Design the horizontal member from which an electrical cabinet hangs on the side of a mobile robot.

- It lies on two posts of 63.5 mm square tube, 514 mm either side of its middle. The frame side below is 1,360 mm long.
- The cabinet weighs about 70 kg. Three M8 screws hold it, at −295, −55 and +185 mm from the middle. They thread into a separate 9.5 mm pad welded on top, and their ends may come through it.
- Over each post a shelf for a deck roller is welded to the top. A separate rib leads the roller's load into the post.
- The ends are within reach of people's hands.
- The robot works in a dry hall. Two are needed a year, one for each side.

Between the posts the cabinet bends the rail by 0.69 kN × 1.03 m / 4 = 0.18 kN m. Square tube of 63.5 × 4.76 mm in S235 sees about 10 MPa. Strength does not set the size. The posts do: with the same tube, the faces lie flush for the welds, and one stock length serves both.

It is sawn square to 1,360 mm, the length of the frame side, so one saw stop does for both. Three 9 mm holes in the top wall sit under the pad's threads and let the screw ends pass. A 4.76 mm wall is too thin for a good M8 thread of its own, which is why the pad exists.

The ends stay open, and their edges are broken 0.4 mm for the sake of hands.

The part in build123d (millimetres):

```python
"""Rail."""

import math
from build123d import *

EDGE_BREAK = 0.4  # chamfer on the cut edges that a hand meets, where a piece is too large to tumble
PLATE_Z = 672
PLATE_T = 12.7
WALL = 4.76
TUBE_R = 8
PLATE_TOP = PLATE_Z + PLATE_T
BEAM_W, BEAM_H, POST_W, CROSS_W = 76.2, 101.6, 63.5, 50.8
FRONT_LEN = 624
CHEEK_LEN = 485
CHEEK_ANGLE = 30
SIDE_OUT = 565
SIDE_LEN = 1360
STUB_LEN = 160
CROSS_Y = -98
VENT_D = 5  # vents of closed tubes
RING_T = 19.05
RING_TOP = 915
BRACE_SLOPE = 40
BRACE_LEN = (RING_TOP - RING_T - PLATE_TOP) / math.sin(math.radians(BRACE_SLOPE))
PEDESTAL_H = 60.325
ROLLER_Z = PLATE_Z + BEAM_H + PEDESTAL_H  # top of pedestals and shelves
RAIL_TOP = ROLLER_Z - PLATE_T
POST_LEN = RAIL_TOP - POST_W - PLATE_TOP
CAB_SHIFT = 55
HANGER_PITCH = 240


def holes(points, d, plane=Plane.XY):
    with BuildSketch(plane) as sketch:
        with Locations(*points):
            Circle(d / 2)
    return sketch.sketch


def break_edges(edges, edge):
    """With edge 0 the piece stays as laser or saw leaves it."""
    if edge:
        chamfer(edges, edge)


CUT = dict(mode=Mode.SUBTRACT)
MITRE_X = BEAM_W / 2 * math.tan(math.radians(CHEEK_ANGLE / 2))
SIDE_IN = SIDE_OUT - BEAM_W
TUBES = {"Front beam": (BEAM_W, BEAM_H, FRONT_LEN - 2 * MITRE_X, {"mitre": CHEEK_ANGLE / 2}, {"mitre": -CHEEK_ANGLE / 2}),
         "Cheek beam": (BEAM_W, BEAM_H, CHEEK_LEN - MITRE_X, {"mitre": CHEEK_ANGLE / 2}, {}),
         "Side member": (BEAM_W, BEAM_H, SIDE_LEN, {}, {}),
         "Stub": (BEAM_W, BEAM_H, STUB_LEN, {}, {}),
         "Cross beam": (CROSS_W, BEAM_W, 2 * (SIDE_IN - CROSS_Y / 2) / math.cos(math.radians(30)), {"mitre": 30}, {"mitre": -30}),
         "Post": (POST_W, POST_W, POST_LEN, {}, {}),
         "Rail": (POST_W, POST_W, SIDE_LEN, {}, {}),
         "Brace": (POST_W, POST_W, BRACE_LEN, {"bevel": BRACE_SLOPE - 90}, {"bevel": BRACE_SLOPE - 90})}
PAD_HOLES = [(k * HANGER_PITCH, 0) for k in (-1, 0, 1)]
RAIL_HOLES = [(x - CAB_SHIFT, y) for x, y in PAD_HOLES]
name = "Rail"
vent = False
bored = RAIL_HOLES
edge = EDGE_BREAK

w, h, length, start, end = TUBES[name]
with BuildPart() as tube:
    with BuildSketch(Plane.YZ):
        RectangleRounded(w, h, TUBE_R)
        RectangleRounded(w - 2 * WALL, h - 2 * WALL, TUBE_R - WALL, **CUT)
    extrude(amount=length / 2 + h, both=True)
    for x, cut, keep in ((-length / 2, start, Keep.TOP), (length / 2, end, Keep.BOTTOM)):
        lean = [-math.tan(math.radians(cut.get(word, 0))) for word in ("mitre", "bevel")]
        split(bisect_by=Plane((x, 0, 0), z_dir=(1, *lean)), keep=keep)
    break_edges([e for face in tube.faces().filter_by(Plane.YZ) for e in face.edges()], edge)
    if vent:
        extrude(holes([(0, 0)], VENT_D), amount=-h, **CUT)
    if bored:
        extrude(holes(bored, 9), amount=h, **CUT)

result = tube.part
```
